This panel closes one end of a tool box's deep compartment and carries the pivots from which that compartment hangs when the box is lifted. It joins a folded 0.6 mm steel channel, 198.4 mm wide outside, reaching from 0.8 to 119.2 mm above the ground and stopping 1.8 mm short of the panel's outer face. The channel's walls end in rims turned 11 mm inward, each with a 5 mm lip turned down. The channel's floor has a 24 mm runner at each side and rises 10 mm between them to a flat 68 mm wide.

Four swinging links, 16 mm wide, pivot outside the panel at 59.8 and 84.8 mm either side of centre, 54.2 mm up. Each turns on a 6 mm spacer held by a 4 mm blind rivet that wants a finished hole of 4.1 to 4.2 mm. Allow 175 N at any pivot. Trays come down on the panel's top edge at both ends of their swing. Indoor damp and knocks; 100,000 a year.

Pivot loads and a landing edge call for a stiffer sheet than the channel's, so the panel is 0.8 mm DC01. At 175 N a 4 mm rivet bears on it with 175 / (4 × 0.8) = 55 MPa.

At 100,000 a year a progressive die pays, and it pierces all four holes in one stroke, which keeps the link spacing true. Each hole sits on a boss 10 mm across and 1.2 mm high with 45° sides. The boss stiffens the sheet round the rivet and holds the link off the panel. Holes are pierced 4.3 mm and finish near 4.16 mm under 70 µm of powder.

Flanges fold inward round the channel for spot welding: 24 mm along the floor, 16 mm up the sides. The floor flange is split into five, one for each straight of the stepped edge, with 1 mm of relief at each end. An 11 mm rim along the top lies over the channel's rims and takes the trays.

The model, in FreeCAD:

```python
"""Base end."""

from math import atan2, cos, radians, sin, sqrt, tan
import FreeCAD as App
import Part
from FreeCAD import Vector

BASE_W, BASE_H = 200, 120
TRAY_W = 98
END_T = 0.8
BEND_R = 1
END_RIM = 11
FOOT_LAP, SIDE_LAP, LAP_TAPER = 24, 16, 3
NOTCH = 1  # relief at each end of a flange
RUNNER, ARCH_W, ARCH_H = 24, 68, 10  # the base stands on two runners, its ends relieved between them; the floor follows that arch
END_FOLD = BEND_R + END_T
BASE = (BASE_W, BASE_H, True)
PITCH, SPACING = 83, 25
SWING = 24  # lean of the links either side of upright
SHIFT, RISE = PITCH * sin(radians(SWING)), PITCH * cos(radians(SWING))
LOW_Z = 10
FOOT_X, FOOT_Z = (BASE_W - TRAY_W) / 2 + SHIFT, BASE_H + LOW_Z - RISE
FOOT_HOLES = [(FOOT_X - x, FOOT_Z) for x in (SPACING, 0)]
BASE_HOLES = [(hand * x, z) for hand in (1, -1) for x, z in FOOT_HOLES]
BOSS_D, BOSS_H = 10, 1.2  # on the base they lie under the links
HOLE_D = 4.3  # once coated, the 4.1 to 4.2 mm that ISO 15979 asks


def floor_line(half, up, arched):
    """The floor from -half to half, drawn `up` above the underside of the feet."""
    kinks = []
    if arched:
        slope = atan2(ARCH_H, (BASE_W - ARCH_W) / 2 - RUNNER)
        shift = up * tan(slope / 2)
        kinks = [(ARCH_W / 2 + shift, ARCH_H + up), (BASE_W / 2 - RUNNER + shift, up)]
    right = [*kinks, (half, up)]
    return [(-x, z) for x, z in reversed(right)] + right


def end_outline(width, height, base):
    """The flat face of an end panel, anticlockwise, up to where its bends begin."""
    half, top = width / 2 - END_FOLD, height - END_FOLD
    outline = [*floor_line(half, END_FOLD, base), (half, top), (-half, top)]
    return [Vector(x, y, 0) for x, y in outline]


def end_flanges(width, height, base):
    """From, to, reach and taper of an end panel's rim, its feet, and last its two sides."""
    *floor, right, left = end_outline(width, height, base)
    lap = lambda a, b, reach: (a + (b - a).normalize() * NOTCH, b - (b - a).normalize() * NOTCH, reach, LAP_TAPER)
    feet = [lap(a, b, FOOT_LAP) for a, b in zip(floor, floor[1:])]
    return [(right, left, END_RIM, 0), *feet, lap(floor[-1], right, SIDE_LAP), lap(left, floor[0], SIDE_LAP)]


def make_end(width, height, base, holes):
    """An end panel, outer face on z = 0: its flanges fold inward round the channel, the pivot bosses stand outward."""
    outline = end_outline(width, height, base)
    end = Part.Face(Part.makePolygon(outline + outline[:1])).extrude(Vector(0, 0, -END_T))
    up = Vector(0, 0, 1)
    mid = sqrt(0.5)
    folds = []
    for a, b, reach, taper in end_flanges(width, height, base):
        along, length = (b - a).normalize(), (b - a).Length
        out = along.cross(up)
        centre = a - up * END_FOLD
        inner = [centre + d * BEND_R for d in (out, (out + up) * mid, up)]
        outer = [centre + d * END_FOLD for d in (up, (out + up) * mid, out)]
        profile = Part.Wire([
            Part.LineSegment(inner[2], outer[0]).toShape(),
            Part.Arc(*outer).toShape(),
            Part.LineSegment(outer[2], inner[0]).toShape(),
            Part.Arc(*inner).toShape(),
        ])
        bend = Part.Face(profile).extrude(along * length)
        corners = [(0, -END_FOLD), (taper, -reach), (length - taper, -reach), (length, -END_FOLD), (0, -END_FOLD)]
        points = [a + out * BEND_R + along * x + up * z for x, z in corners]
        flange = Part.Face(Part.makePolygon(points)).extrude(out * END_T)
        folds += [bend, flange]
    centres = [Vector(x, y, 0) for x, y in holes]
    bosses = [Part.makeCone(BOSS_D / 2 + BOSS_H, BOSS_D / 2, BOSS_H, p) for p in centres]
    bores = [Part.makeCylinder(HOLE_D / 2, BOSS_H, p) for p in centres]
    end = end.multiFuse(folds + bosses)
    for boss, bore in zip(bosses, bores):
        end = end.cut(boss.translated(Vector(0, 0, -END_T))).cut(bore)
    return end.removeSplitter()


result = make_end(*BASE, BASE_HOLES)
Part.show(result)
```
